For a gripper that picks up three cartons by their lids: the soft layer between its air plate and the cardboard.

- Air plate above: flat, 490 × 1,000 mm, corners 12 mm, with 96 air holes of 1.2 mm. They form three groups of 8 × 4, at 56 mm across and 68 mm along; group centres are 340 mm apart.
- Cartons below: 510 mm across and 340 mm along, 15 kg each, one under each group. Lids may be uneven by a few millimetres, and neighbours differ in height.
- Pressure difference: 0.2 bar.
- Hold each carton with at least five times its weight.
- Air must not leak from one hole's area to the next, or at the seams between cartons.
- It wears, and is replaced on site.
- Make 1,000 a year, plus spares.

Five times 15 kg is 736 N, or 23 N for each of a carton's 32 air holes. At 0.2 bar that takes 1,150 mm², a circle of 38 mm. I make the cells 40 mm, which gives 800 N a carton.

The walls between cells are then 16 mm across and 28 mm along, wide enough to seal when squeezed. Over each seam between cartons 96 mm stays solid, so a gap there opens no cell, and at the outer edges there are 29 and 38 mm.

The foam is closed-cell, as open foam would let air through its walls. At 25 mm thick it is meant to squeeze to about 18, so it can follow lids that differ by several millimetres.

That takes a very soft grade. With a carton hanging, 800 N less its weight of 147 N presses on some 126,000 mm² of foam, which is only 5 kPa. Common soft closed-cell sponge needs 14 to 35 kPa to give a quarter of its thickness, so here it would give 1 to 2 mm, and the pad would miss the uneven lids. Before any pad is made, a closed-cell foam must be found that gives 7 mm of its 25 at 5 kPa.

A 25 mm slab is too thick for a clean cut with a steel-rule die, so the pad is routed from a slab, outline and cells in one clamping. It is plain on both sides and is glued on, so a worn one can be peeled off.

CAD program (CadQuery, mm):

```python
"""Foam pad."""

import cadquery as cq

PAD_W = 490
PAD_L = 1000
FOAM_T = 25
CARTON = (510, 340, 370)
CELL_D, CELL_PITCH, CELL_COUNT = 40, (56, 68), (8, 4)  # over each carton, with none on its seam: 800 N at -0.2 bar for its 150

CARTONS_Y = [j * CARTON[1] for j in (-1, 0, 1)]
CELL_COLUMNS, CELL_ROWS = ([pitch * (k - (count - 1) / 2) for k in range(count)] for pitch, count in zip(CELL_PITCH, CELL_COUNT))
CELLS = [(x, middle + y) for middle in CARTONS_Y for y in CELL_ROWS for x in CELL_COLUMNS]

result = (
    cq.Workplane("XY")
    .box(PAD_W, PAD_L, FOAM_T, centered=(True, True, False))
    .edges("|Z")
    .fillet(12)
    .faces(">Z")
    .workplane(origin=(0, 0, FOAM_T))
    .pushPoints(CELLS)
    .hole(CELL_D)
)
```
